Hands squeeze this cover with up to 400 N, and it also has to hold a wire latch and a small spanner on the fixed handle of a rivet tool. From the top end of the covered length, the aluminium handle runs 118 mm down and narrows from 19.5 x 13.2 to 15.8 x 11.4 mm, with 0.5 mm barbs on its front edge 70, 85 and 100 mm down. The latch, of 1.6 mm wire, swings about a point 115.5 mm down and 15 mm behind the handle's centreline and must stay where it is put; the spanner is a 2 mm strip with a 7 mm wide tail and a 19 mm wide head, and the opposite handle comes within 20 mm of the centreline at the top and 34 mm at the bottom. Outdoor use, 50,000 a year.

One soft moulding in TPE can do all three jobs. Its room is about 0.5 mm smaller than the handle, so it grips by stretch and the barbs bite. It is 24.5 mm wide, which leaves 2.75 mm a side at the top, and its edges are rounded to 3.5 mm for the hand.

The latch turns in a lug with a 1.4 mm hole. The 1.6 mm wire is tight there, so friction holds it in any position. The spanner's tail pushes up through a tight pocket, 19.5 mm long and open at both ends, on the side facing the other handle. The pocket reaches 13.5 mm from the centreline, inside the 20 mm limit, and runs in line with the handle, so one slide draws both cores. Below the spanner's head, a soft pad about 1 mm proud with 20 degree ramps keeps it from slipping out.

The model, in FreeCAD:

```python
"""Fixed grip."""

from math import asin, atan2, cos, hypot, radians, sin, sqrt, tan
import FreeCAD as App
import Part
from FreeCAD import Vector


def slope(angle):
    return tan(radians(angle))


DRAFT = 1.5
HANDLE_L = 118
GRIP_R = 3.5
FIXED_W = 24.5
FIXED_FRONT, FIXED_INNER = [(-10.5, -0.5), (-10.7, -60), (-10.4, -121.5)], [(9.3, -121.5), (9.3, -60), (8.3, -2.5)]
LUG, LUG_R, LUG_BASE, LUG_W, LUG_HOLE = (15, -115.5), 5.5, 13, 7.5, 1.4  # the soft lug grips the latch, which stays where it is put
HOLDER_X, HOLDER_TOP, HOLDER_L, HOLDER_W = 13.5, -3, 19.5, 12  # in line with the handle, so that one core draws both
KEEPER_X, KEEPER_Z, KEEPER_L, KEEPER_W, KEEPER_RAMP = 10.4, -58, 10, 8, 20  # a soft, ramped pad that the spanner is pushed over
BEAD_R = 4
FIXED_ROOM = (1, -6.6, 6.3, 19, 2.5, 1), (-HANDLE_L, -5.7, 5.3, 15.2, 2.5, 1)
HOLDER_ROOM = (1, 9.3, 11.5, 6.5, 0.3, 0.3), (-24, 9.55, 11.25, 6, 0.3, 0.3)


def point(x, z):
    """A point in the middle plane."""
    return Vector(x, 0, z)


def side_edges(slab, width):
    """The edges around the two flat sides of a slab."""
    return [e for e in slab.Edges if abs(abs(e.CenterOfMass.y) - width / 2) < 1e-4]


def drafted(outline, width, radius=0):
    """An outline of the middle plane, drafted to both sides, with rounded edges."""
    depth = width / 2
    side = outline.makeOffset2D(-depth * slope(DRAFT), join=2).Wires[0]
    side = side.translated(Vector(0, -depth, 0))
    half = Part.makeLoft([outline, side], True)
    slab = half.fuse(half.mirror(Vector(0, 0, 0), Vector(0, 1, 0))).removeSplitter().Solids[0]
    if radius:
        slab = slab.makeFillet(radius, side_edges(slab, width))
    return slab


def lug_tangent(corner, side):
    """Where the line from a corner touches the lug's circle, above (1) or below (-1)."""
    dx, dz = LUG[0] - corner[0], LUG[1] - corner[1]
    angle = atan2(dz, dx) + side * asin(LUG_R / hypot(dx, dz))
    return LUG[0] - side * LUG_R * sin(angle), LUG[1] + side * LUG_R * cos(angle)


def fixed_grip_outside():
    front = [point(*p) for p in FIXED_FRONT]
    inner = [point(*p) for p in FIXED_INNER]

    # the bead rounds the lower front corner, tangent to the front arc and the bottom line
    circle = Part.Arc(*front).toShape().Curve
    bead_z = front[2].z + BEAD_R
    bead_x = circle.Center.x - sqrt((circle.Radius - BEAD_R) ** 2 - (bead_z - circle.Center.z) ** 2)
    bead = point(bead_x, bead_z)
    down = Vector(0, 0, -1)
    outward = (bead - circle.Center).normalize()
    bead_start = bead + outward * BEAD_R
    bead_middle = bead + (outward + down).normalize() * BEAD_R
    bead_end = bead + down * BEAD_R

    outline = Part.Wire([
        Part.Arc(front[0], front[1], bead_start).toShape(),
        Part.Arc(bead_start, bead_middle, bead_end).toShape(),
        Part.makeLine(bead_end, inner[0]),
        Part.Arc(*inner).toShape(),
        Part.makeLine(inner[2], front[0]),
    ])
    sleeve = drafted(outline, FIXED_W)
    sleeve = sleeve.makeFillet(
        GRIP_R,
        [e for e in side_edges(sleeve, FIXED_W) if e.CenterOfMass.z < HOLDER_TOP],
    )

    base_x, base_z = FIXED_INNER[0][0] - 2, LUG[1] + 0.7
    top = (base_x + 0.5, base_z + LUG_BASE / 2)
    bottom = (base_x + 0.5, base_z - LUG_BASE / 2)
    lug_start, lug_end = point(*lug_tangent(bottom, -1)), point(*lug_tangent(top, 1))
    lug_base = Part.makePolygon([
        lug_end,
        point(*top),
        point(base_x - 0.5, top[1]),
        point(base_x - 0.5, bottom[1]),
        point(*bottom),
        lug_start,
    ])
    lug_arc = Part.Arc(lug_start, point(LUG[0] + LUG_R, LUG[1]), lug_end).toShape()
    lug = Part.Wire(lug_base.Edges + [lug_arc])
    holder = Part.makePolygon([
        point(HOLDER_X / 2, HOLDER_TOP - HOLDER_L),
        point(HOLDER_X, HOLDER_TOP - HOLDER_L),
        point(HOLDER_X, HOLDER_TOP),
        point(HOLDER_X / 2, HOLDER_TOP),
        point(HOLDER_X / 2, HOLDER_TOP - HOLDER_L),
    ])
    keeper_base = KEEPER_L / 2 + 2 / slope(KEEPER_RAMP)
    keeper = Part.makePolygon([
        point(KEEPER_X - 2, KEEPER_Z - keeper_base),
        point(KEEPER_X, KEEPER_Z - KEEPER_L / 2),
        point(KEEPER_X, KEEPER_Z + KEEPER_L / 2),
        point(KEEPER_X - 2, KEEPER_Z + keeper_base),
        point(KEEPER_X - 2, KEEPER_Z - keeper_base),
    ])
    extras = [
        drafted(lug, LUG_W, 0.8),
        drafted(holder, HOLDER_W, 1),
        drafted(keeper, KEEPER_W),
    ]
    hole = Part.makeCylinder(LUG_HOLE / 2, 2 * LUG_W, Vector(LUG[0], -LUG_W, LUG[1]), Vector(0, 1, 0))
    return sleeve.multiFuse(extras).removeSplitter().cut(hole)


def core(*sections):
    """A tapered room through sections (z, front x, rear x, width, front radius, rear radius)."""
    wires = []
    for z, front, rear, width, front_r, rear_r in sections:
        side = width / 2
        up = Vector(0, 0, 1)
        arcs = [
            Part.makeCircle(front_r, Vector(front + front_r, front_r - side, z), up, 180, 270),
            Part.makeCircle(rear_r, Vector(rear - rear_r, rear_r - side, z), up, 270, 360),
            Part.makeCircle(rear_r, Vector(rear - rear_r, side - rear_r, z), up, 0, 90),
            Part.makeCircle(front_r, Vector(front + front_r, side - front_r, z), up, 90, 180),
        ]
        edges = []
        for previous, arc in zip(arcs[-1:] + arcs[:-1], arcs):
            edges += [Part.makeLine(previous.Vertexes[-1].Point, arc.Vertexes[0].Point), arc]
        wires.append(Part.Wire(edges))
    return Part.makeLoft(wires, True, True)


def fixed_grip_rooms():
    """The rooms for handle and spanner, both tight on what they hold."""
    return [core(*FIXED_ROOM), core(*HOLDER_ROOM)]


outside, rooms = fixed_grip_outside(), fixed_grip_rooms()
grip = outside
for room in rooms:
    grip = grip.cut(room)

result = grip.removeSplitter()
Part.show(result)
```
